The rear door of our lift truck slopes, but its lowest part has to stand upright and follow the body. That lower part is yours, one per truck, 20 a year.

Distances run forward from the body's rear face, heights from the floor. The body is 920 mm wide, with 210 mm corner radii. The sloping door joins on at 610 mm. Below is a fixed band whose top edge is at 427 mm; from 216 mm forward it climbs in a straight line to 500 mm at 338 mm, where the side covers begin. Keep about 2 mm of seam all round.

The lower hinge sits on the right side: two M5 screws 318 mm forward, at 548 and 586 mm, into a steel strip behind your part. It carries about 250 N sideways from the door's weight. People bump carts into this area, and hands grip the lower edge.

At 20 a year this is a strip of 3 mm S235 sheet: laser cut flat with its holes and sloped ends, then rolled round both corners to 210 mm outside. No tool is needed beyond the rolls, and the sheet welds directly to the door above it.

The strip is 181 mm high, from 429 to 610 mm, and its ends stop 336 mm forward, 2 mm short of the side covers. The lower front corners are cut off along a slope from 214 mm forward at the lower edge, which follows the band's rise with a seam that narrows from 2.7 mm at the rear to 1.7 mm at the front.

Two 5.5 mm holes on the right let the hinge screws pass into the strip behind, so the hinge's 250 N is spread by that strip and not by the sheet alone. The 3 mm thickness is for carts and stiffness; the hinge load would need less. Cut edges are broken 0.3 mm, for the hands and so that the paint holds.

CAD program (build123d, mm):

```python
"""Door skirt. x runs forward and is -1100 at the body's rear face; z is the height above the floor."""

import math
from build123d import *

SIDES = (-1, 1)  # right, left
CLEAR = {3: 3.4, 4: 4.5, 5: 5.5, 6: 6.6, 8: 9, 10: 11, 12: 13.5, 16: 17.5, 20: 22}  # ISO 273 medium
EDGE_BREAK, PLAIN_HOLE = 0.3, 40  # on the cut edges that a hand meets, but for holes up to this size
HALF = 460
TOP = 1400
REAR, CORNER = -1100, 210  # the rear face between its corners
WALL, GAP = 3, 2  # covers and the seams between them
SEAM = -762  # between side shells and rear covers
BEVEL, EDGE_R = 55, 30
DOOR_Z, DOOR_CROP = (429, 1233), [(-886, 429), (SEAM, 502)]
REAR_ROWS = [(610, REAR, CORNER), (1235, -892, 90), (TOP - BEVEL, -860, 90), (TOP, -812, EDGE_R)]  # height, rear face, corner
HINGE_Z, HINGE_PITCH, HINGE_PIN = (567, 1172), 38, (SEAM - GAP / 2, -HALF - 8)


def span(pair):
    return pair[1] - pair[0]


def facing(point, way, x_dir=None):
    """A place whose z axis points along way."""
    return Location(Plane(point, x_dir=x_dir, z_dir=way))


def both_flanks(corners):
    """Closes half a plan by its mirror image: y changes sign."""
    return corners + [(c[0], -c[1], *c[2:]) for c in corners[::-1] if c[1]]


def outline(corners):
    """A sketch through corners (u, v) or (u, v, radius)."""
    with BuildSketch() as sketch:
        with BuildLine():
            Polyline([c[:2] for c in corners], close=True)
        make_face()
        for corner in corners:
            if len(corner) > 2:
                fillet(sketch.vertices().sort_by_distance((*corner[:2], 0))[0], corner[2])
    return sketch.sketch


def folded(line, thickness, radius):
    """The section of a sheet that lies to the left of a line of corners, with bends of that inner radius."""
    lefts = [Vector(a[1] - b[1], b[0] - a[0]).normalized() for a, b in zip(line, line[1:])]
    near, far = [], []
    for corner, a, b in zip(line, lefts[:1] + lefts, lefts + lefts[-1:]):
        other = Vector(*corner) + (a + b) * (thickness / (1 + a.dot(b)))
        radii = [[radius + thickness], [radius]][::1 if a.cross(b).Z > 0 else -1] if a != b else [[], []]
        near.append((*corner, *radii[0]))
        far.append((other.X, other.Y, *radii[1]))
    return outline(near + far[::-1])


def drill(places, diameter, depth):
    """Plain holes, down from each place."""
    with Locations(*[place * Pos(Z=0.5 - depth / 2) for place in places]):
        Cylinder(diameter / 2, depth + 1, mode=Mode.SUBTRACT)


DOOR_LEAF_AT = [Pos(*HINGE_PIN, z) for z in HINGE_Z]


def door_screws(height):
    """On the door's hinge leaves, at a height above the door's face."""
    return [at * facing((-HINGE_PITCH / 2, 8 - height, k * HINGE_PITCH / 2), (0, -1, 0)) for at in DOOR_LEAF_AT for k in SIDES]


def rear_strip(front, zs):
    """A strip rolled round both rear corners."""
    with BuildPart() as strip:
        with BuildSketch(Plane.XY.offset(zs[0])):
            add(folded(both_flanks([(front, HALF), (REAR, HALF)]), WALL, CORNER - WALL))
        extrude(amount=span(zs))
    return strip.part


def door_skirt_sheet():
    """The upright foot of the door."""
    with BuildPart() as foot:
        add(rear_strip(SEAM - GAP, (DOOR_Z[0], REAR_ROWS[0][0])))
        with BuildSketch(Plane.XZ):
            add(outline([*DOOR_CROP, (SEAM, DOOR_Z[0])]))
        extrude(amount=HALF + 10, both=True, mode=Mode.SUBTRACT)
        drill(door_screws(0)[:2], CLEAR[5], WALL)
    return foot.part


piece = door_skirt_sheet()
thickness = WALL
stays_square = lambda middle: False

across = lambda edge: abs(edge.length - thickness) < 0.01
hole = lambda edge: edge.is_closed and edge.length < math.pi * PLAIN_HOLE
with BuildPart() as part:
    add(piece)
    cuts = part.faces().filter_by(lambda face: any(map(across, face.edges())) and not stays_square(face.center()))
    chamfer(cuts.edges().filter_by(lambda edge: not across(edge) and not hole(edge)), EDGE_BREAK)

result = part.part
```
